This cover closes the controller half of a self-balancing board from below. It carries no rider, but it meets spray, grit and kerb scrapes.

Datum: x from the waist's middle toward the wheel, y from the centre line, z from the seam at axle height. At the seam it matches a top shell that is 35.5 mm in half width at the waist and 96.5 mm at x 168 to 200. The ground is at z -82.5, and 25 mm must stay free.

- Top-shell bosses at z -2: (21, ±28), (233, ±86.5).
- Frame bosses: (64, ±50) and (112, ±76) at z -15, (174, -85) at z -2.
- All bosses are 7.5 mm across. The shell's take 3.9 mm tapping screws, the frame's M4, with heads of up to 8 mm.
- Button and charge socket, both M12 with 15 mm nuts: rear flank (-y), x 132 and 155, z -21.
- Speaker, 40 mm: (141, 0), screws 52 mm apart.
- Lamp lens, 32 x 18 mm: (199, 71), screws 43 mm apart.
- Standing axle, 16 to 17 mm: leaves at x 228.
- Fender light's lead, two 1.2 mm wires side by side: comes in at (228, 66), about 4 mm under the seam.
- Frame's drip ledge: underside at z 0, out to x 230, y ±81.
- The board's other half: turns about the axle's line, beyond a 2.4 mm gap at x 0.

Volume: 100,000 a year.

I mould it in ABS and paint it. The wall is 2.5 mm, and the hull leans in from the seam so that the part draws straight down. The belly lies 54.5 mm under the seam, which keeps 28 mm above the ground.

The nine screws sit in wells of 8.6 mm, so their heads stay clear of kerbs. Each well ends in a 2.5 mm floor, with a shallow socket above it that finds its boss during assembly.

The button and the charge socket face sideways, across the mould's draw. They get two 20 mm pockets with 12.3 mm holes, formed by one slide, and the button's head sits below the flank's surface.

The speaker rests on a ring over nineteen 3 mm holes. The lamp lens drops into its opening from inside and is screwed to two bosses. Toward the wheel, a thin wall with a 17.5 mm notch for the axle keeps spray out, and a 2.5 mm drain hole beside it lets out what still enters. A ring, swirls and a panel line are sunk 0.6 mm into the belly.

The part in FreeCAD (millimetres):

```python
"""Left bottom cover."""

import math
import FreeCAD as App
import Part
from FreeCAD import Vector


def slope(degrees):
    return math.tan(math.radians(degrees))


def polar(radius, degrees, centre=(0, 0)):
    return centre[0] + radius * math.cos(math.radians(degrees)), centre[1] + radius * math.sin(math.radians(degrees))


def both(*points):
    """Each point, and its twin across the board's middle line."""
    return [(x, way * y) for x, y in points for way in (1, -1)]


TYRE_D = 165
WHEEL_X = 263.5
GAP = 1.2  # half the ring gap between the shells
WALL, DRAFT = 2.5, 1
HULL = [(0, 35.5, 38.5, 35, 2), (12, 37, 39, 35, 2), (25, 41, 40.5, 36, 2), (42, 49, 41.5, 39, 2.2), (64, 63, 44, 44, 2.7), (88, 77, 48, 50.5, 3.2),
        (112, 88, 51.5, 54, 3.2), (138, 94, 56, 54.5, 3.1), (168, 96.5, 60, 54.5, 2.9), (200, 96.5, 61, 54.5, 2.7), (236, 95, 63, 54.5, 2.6), (260, 93.5, 63, 54.5, 2.6)]
HULL_STEP, HULL_LAP = 10, 2  # between lofted sections; how far a loft runs on past the seam
COVER_EDGE = [(255, 0), (246, -17), (238.5, -33), (233, -45), (230.5, -60)]
LEAD_Y = 66
DUCT_W = 3.4
BOSS_END = -2
BOSS_D = 7.5
WELL_D, WELL_FLOOR = 8.6, 2.5
COVER_TO_SHELL, COVER_TO_FRAME, COVER_REAR = [(21, 28), (233, 86.5)], [(64, 50), (112, 76)], (174, 85)
END_WALL_X, END_WALL_TOP, AXLE_NOTCH = 228, -0.3, 17.5  # the cover's wall toward the wheel stands under the frame's drip ledge
DRAIN, DRAIN_D = (225, 0), 2.5
MEDAL, MEDAL_R, LINE_W, LINE_DEEP = (141, 0), 16, 1.6, 0.6
SWIRL, SWIRLS, SWIRL_W = [(25, 27), (44, 23), (62, 12)], 12, 2.6  # the first arm round the ring: radius, angle
PANEL_SIDE, PANEL_END = 4.5, [(200, 86), (209, 66), (211, 30)]  # the panel line: its distance from the side, and its turn before the wheel
PANEL_LEDGE = [(60, -18.5), (68, -20.5), (76, -23.5), (92, -25.5), (110, -26), (128, -25.5), (144, -24.5), (162, -23.5), (176, -21), (188, -23.5), (204, -32)]
LAMP_X, LAMP_Y, LAMP_TOP, LAMP_EAR, LAMP_PITCH = (183, 215), (62, 80), -28, 1.5, 43
LAMP_MIDDLE = sum(LAMP_X) / 2, sum(LAMP_Y) / 2
BUTTON_X, INLET_X, PANEL_Y, PANEL_Z, PANEL_POCKET, PANEL_THREAD = 132, 155, -85, -21, 20, 12  # M12 x 1 panel parts in the rear flank
SPEAKER_D, SPEAKER_Z, SPEAKER_PITCH, SPEAKER_EAR = 40, -49.5, 52, 7
SMALL_BOSS, SMALL_PILOT = 6, 2.3  # for screws of 2.9
GIRDER_DEEP = -13
GIRDER_BOSS_END = GIRDER_DEEP - 2


def station(x):
    """The hull's half width, height, depth and fullness at x, on curves that pass through the stations and never overshoot them."""
    rates = [[(v - u) / (b[0] - a[0]) for u, v in zip(a[1:], b[1:])] for a, b in zip(HULL, HULL[1:])]
    leans = [rates[0], *([2 * p * q / (p + q) if p * q > 0 else 0 for p, q in zip(a, b)] for a, b in zip(rates, rates[1:])), rates[-1]]
    k = min(max(sum(row[0] <= x for row in HULL) - 1, 0), len(HULL) - 2)
    step = HULL[k + 1][0] - HULL[k][0]
    t = (x - HULL[k][0]) / step
    return [(1 + 2 * t) * (1 - t) ** 2 * a + t * (1 - t) ** 2 * step * p + t * t * (3 - 2 * t) * b + t * t * (t - 1) * step * q
            for a, b, p, q in zip(HULL[k][1:], HULL[k + 1][1:], leans[k], leans[k + 1])]


def spline(points):
    """An edge that curves through the points."""
    curve = Part.BSplineCurve()
    curve.interpolate(points)
    return curve.toShape()


def clamped_spline(points, start, end):
    """A smooth cubic edge through the points at the parameters 0, 1, 2..., with given derivatives at its ends."""
    last = len(points) - 1
    rates = [start] + [Vector()] * (last - 1) + [end]
    for _ in range(40):  # settles on the rates that keep the curvature continuous
        for k in range(1, last):
            rates[k] = ((points[k + 1] - points[k - 1]) * 3 - rates[k - 1] - rates[k + 1]) * 0.25
    after = [p + r * (1 / 3) for p, r in zip(points, rates)]
    before = [p - r * (1 / 3) for p, r in zip(points, rates)]
    poles = [points[0], after[0], *(after[k] * 2 - before[k + 1] for k in range(1, last)), before[last], points[last]]
    curve = Part.BSplineCurve()
    curve.buildFromPolesMultsKnots(poles, [4] + [1] * (last - 1) + [4], [float(k) for k in range(last + 1)], False, 3)
    return curve.toShape()


def hull_section(x, inset):
    """The hull's outline across x, below the seam; it leans in from the seam for draft."""
    here, ahead = station(x), station(x + 1)
    half, high = (here[k] - inset * math.hypot(1, ahead[k] - here[k]) for k in (0, 2))
    high, power, lean = high + HULL_LAP, here[3], slope(1.5 * DRAFT)
    points = []
    for k in range(13):
        c, s = polar(1, 15 * k)
        reach = (abs(c) ** power + abs(s) ** power) ** (-1 / power)
        points.append(Vector(x, (half - lean * high * reach * s) * reach * c, HULL_LAP - high * reach * s))
    start, end = [Vector(0, -lean, -way) * (high * math.pi / 12) for way in (1, -1)]
    return Part.Wire([clamped_spline(points, start, end), Part.makeLine(points[-1], points[0])])


def hull(inset=0):
    """The solid lower half hull, or what lies `inset` inside it."""
    past = 1 if inset else 0
    sections = [hull_section(x - past, inset) for x in range(HULL[0][0], HULL[-1][0] + 1, HULL_STEP)]
    return Part.makeLoft(sections, True, False, False, 8)


def beside(points, by, closed=False):
    """The points moved `by` to the left of the line through them."""
    points, out = [Vector(*p) for p in points], []
    for k, p in enumerate(points):
        ways = [(points[(i + 1) % len(points)] - points[i]).normalize() for i in (k - 1, k) if closed or 0 <= i < len(points) - 1]
        mean = (ways[0] + ways[-1]).normalize()
        q = p + Vector(-mean.y, mean.x, 0) * (by / mean.dot(ways[0]))
        out.append((q.x, q.y))
    return out


def outline(runs, inset=0, z=0):
    """A closed wire of lines and curves at height z, drawn in by `inset`."""
    points, edges = beside([p for run in runs for p in run[:-1]], inset, closed=True), []
    points = [Vector(x, y, z) for x, y in points + points[:1]]
    for run in runs:
        own, points = points[:len(run)], points[len(run) - 1:]
        edges.append(Part.makeLine(*own) if len(run) == 2 else spline(own))
    return Part.Wire(edges)


def slab(runs, *levels):
    """A solid through an outline at levels (z, inset)."""
    return Part.makeLoft([outline(runs, inset, z) for z, inset in levels], True, True)


def between(one, other):
    """The outline of the band between two curves."""
    return [one, [one[-1], other[-1]], other[::-1], [other[0], one[0]]]


def stripe(points, width):
    return between(beside(points, -width / 2), beside(points, width / 2))


def posts(points, d, tip, root, draft=DRAFT):
    """Round bosses, or cores of holes: d across at the height `tip`, and widening toward `root`."""
    wide = d / 2 + abs(root - tip) * slope(draft)
    low_r, high_r = (d / 2, wide) if tip < root else (wide, d / 2)
    return [Part.makeCone(low_r, high_r, abs(root - tip), Vector(x, y, min(tip, root))) for x, y in points]


def holes(points, d, z0, z1):
    """Cores of straight holes from z0 to z1."""
    return [Part.makeCylinder(d / 2, z1 - z0, Vector(x, y, z0)) for x, y in points]


def rib(a, b, thick, tip, root, draft=DRAFT):
    """A rib from a to b, so thick at the height `tip`, and widening toward `root`."""
    runs = stripe([a, b], thick)
    return slab(runs, (tip, 0), (root, -abs(root - tip) * slope(draft)))


def tapered(x, y, corner, tip, root, draft=DRAFT):
    """A block with round corners between the pairs x and y at the height `tip`, widening toward `root`."""
    centres = [(x[1] - corner, y[1] - corner), (x[0] + corner, y[1] - corner), (x[0] + corner, y[0] + corner), (x[1] - corner, y[0] + corner)]
    wires = []
    for z, more in ((tip, 0), (root, abs(root - tip) * slope(draft))):
        arcs = [Part.makeCircle(corner + more, Vector(u, v, z), Vector(0, 0, 1), 90 * k, 90 * k + 90) for k, (u, v) in enumerate(centres)]
        edges = []
        for a, b in zip(arcs, arcs[1:] + arcs[:1]):
            edges += [a, Part.makeLine(a.Vertexes[-1].Point, b.Vertexes[0].Point)]
        wires.append(Part.Wire(edges))
    return Part.makeLoft(wires, True, True)


def across(curve, *corners):
    """A solid right across the board; its profile in x and z is a curve, closed by lines through the corners."""
    high = 2 * TYRE_D
    points = [Vector(x, -high, z) for x, z in curve]
    lines = Part.makePolygon([points[-1], *(Vector(x, -high, z) for x, z in corners), points[0]])
    return Part.Face(Part.Wire([spline(points), *lines.Edges])).extrude(Vector(0, 2 * high, 0))


def beyond(edge):
    """What the shell leaves out: the other side of the seam, and what lies past its edge at the wheel."""
    far, high = 2 * WHEEL_X, 2 * TYRE_D
    return across(edge, (far, edge[-1][1]), (far, high), (-far, high), (-far, 0))


def waist_gap(side):
    """The ring gap, which opens a little away from the seam for draft."""
    return rib((-GAP, -55), (-GAP, 55), 4 * GAP, 0, side * 45, 0.7 * DRAFT)


def mirrored(half):
    """An anticlockwise outline from its half at +y, which runs toward +x."""
    return [(x, -y) for x, y in half] + half[::-1]


def rear_screw(front):
    """`front` is the side of the lamp, 1 or -1 in y."""
    return [(COVER_REAR[0], -front * COVER_REAR[1])]


def cover_wells():
    """A bottom cover's screws: their places, and the height at which their bosses end."""
    return [(both(*COVER_TO_SHELL) + rear_screw(1), BOSS_END), (both(*COVER_TO_FRAME), GIRDER_BOSS_END)]


def belly_lines():
    """The ring, swirls and panel line that are sunk in the underside."""
    swirls = [stripe([polar(r, angle + 360 * k / SWIRLS, MEDAL) for r, angle in SWIRL], SWIRL_W) for k in range(SWIRLS)]
    border = stripe(mirrored([(x, station(x)[0] - PANEL_SIDE) for x in range(64, 185, 24)] + PANEL_END), LINE_W)
    panel_line = slab(border, (-60, 0), (-14, 0)).cut(across(PANEL_LEDGE, (PANEL_LEDGE[-1][0], 0), (PANEL_LEDGE[0][0], 0)))
    foot = Vector(*MEDAL, -60)
    ring = Part.makeCylinder(MEDAL_R + LINE_W / 2, 30, foot).cut(Part.makeCylinder(MEDAL_R - LINE_W / 2, 30, foot))
    lines = Part.makeCompound([panel_line, ring] + [slab(swirl, (-60, 0), (-14, 0)) for swirl in swirls])
    return lines.cut(hull(LINE_DEEP))


def panel(x):
    """The floor of a pocket in the rear flank: z points into the cover, and rises by the draft of the wall behind it."""
    return App.Placement(Vector(x, PANEL_Y, PANEL_Z), App.Rotation(Vector(1, 0, 0), DRAFT - 90))


def panel_bosses():
    """The walls behind the two pockets; they run down to the belly."""
    r = PANEL_POCKET / 2 + WALL
    arc = Part.Arc(Vector(-r, 0, WALL), Vector(0, -r, WALL), Vector(r, 0, WALL)).toShape()
    sides = Part.makePolygon([Vector(r, 0, WALL), Vector(r + 1, 2 * r, WALL), Vector(-r - 1, 2 * r, WALL), Vector(-r, 0, WALL)])
    boss = Part.Face(Part.Wire([arc, *sides.Edges])).extrude(Vector(0, 0, -PANEL_POCKET))
    button, inlet = [boss.transformed(panel(x).toMatrix()) for x in (BUTTON_X, INLET_X)]
    return button.fuse(inlet).removeSplitter()


def panel_pockets():
    """The pockets for button and inlet with their holes, which a slide forms."""
    r, deep, hole = PANEL_POCKET / 2, PANEL_POCKET, PANEL_THREAD / 2 + 0.15
    pocket = Part.makeCone(r + deep * slope(3 * DRAFT), r, deep, Vector(0, 0, -deep))
    pocket = pocket.fuse(Part.makeCone(hole + 0.1, hole, WALL))
    return [pocket.transformed(panel(x).toMatrix()) for x in (BUTTON_X, INLET_X)]


low = -60
lamp_ears = [(LAMP_MIDDLE[0] + way * LAMP_PITCH / 2, LAMP_MIDDLE[1]) for way in (-1, 1)]
speaker_ears = [(MEDAL[0], way * SPEAKER_PITCH / 2) for way in (1, -1)]

room = hull(WALL)
for wells, end in cover_wells():
    room = room.cut(posts(wells, WELL_D + 4, end + 1.5, low))
room = room.cut(posts(lamp_ears, SMALL_BOSS, LAMP_TOP - LAMP_EAR, low))
# wall toward the wheel, with notches for the axle and the fender's lead
end_wall = rib((END_WALL_X, -100), (END_WALL_X, 100), 1.5, END_WALL_TOP, low, DRAFT / 2)
end_wall = end_wall.cut([rib((END_WALL_X - 3, y), (END_WALL_X + 3, y), wide, deep, 1, 3)
                         for y, wide, deep in ((0, AXLE_NOTCH, -AXLE_NOTCH / 2), (LEAD_Y, DUCT_W, -6))])
room = room.cut(end_wall)
room = room.cut(panel_bosses())
room = room.cut(posts(speaker_ears, SMALL_BOSS, SPEAKER_Z + SPEAKER_EAR, low))
speaker_ring = posts([MEDAL], SPEAKER_D, SPEAKER_Z, low)[0].cut(posts([MEDAL], SPEAKER_D - 3.6, low, SPEAKER_Z)[0])
room = room.cut(speaker_ring)

cover = hull().cut(belly_lines())
cover = cover.cut([room, beyond(COVER_EDGE), waist_gap(-1)])
# Screw wells, each with a socket that finds its boss
for wells, end in cover_wells():
    cover = cover.cut(posts(wells, WELL_D, end - WELL_FLOOR, low))
    cover = cover.cut(posts(wells, BOSS_D + 0.6, end, end + 2, 10))
    cover = cover.cut(holes(wells, 4.5, end - WELL_FLOOR, end))
cover = cover.cut(holes([DRAIN], DRAIN_D, low, low + 10))
cover = cover.cut(tapered(LAMP_X, LAMP_Y, 6, LAMP_TOP - 22, LAMP_TOP))
cover = cover.cut(posts(lamp_ears, SMALL_PILOT - 0.1, LAMP_TOP - 9, LAMP_TOP, DRAFT / 2))
cover = cover.cut(panel_pockets())
cover = cover.cut(posts(speaker_ears, SMALL_PILOT - 0.1, SPEAKER_Z - 1.5, SPEAKER_Z + SPEAKER_EAR, DRAFT / 2))
cover = cover.cut(holes([MEDAL] + [polar(6 * ring, 60 * k / ring, MEDAL) for ring in (1, 2) for k in range(6 * ring)], 3, low, SPEAKER_Z + 2))

result = cover
Part.show(result)
```
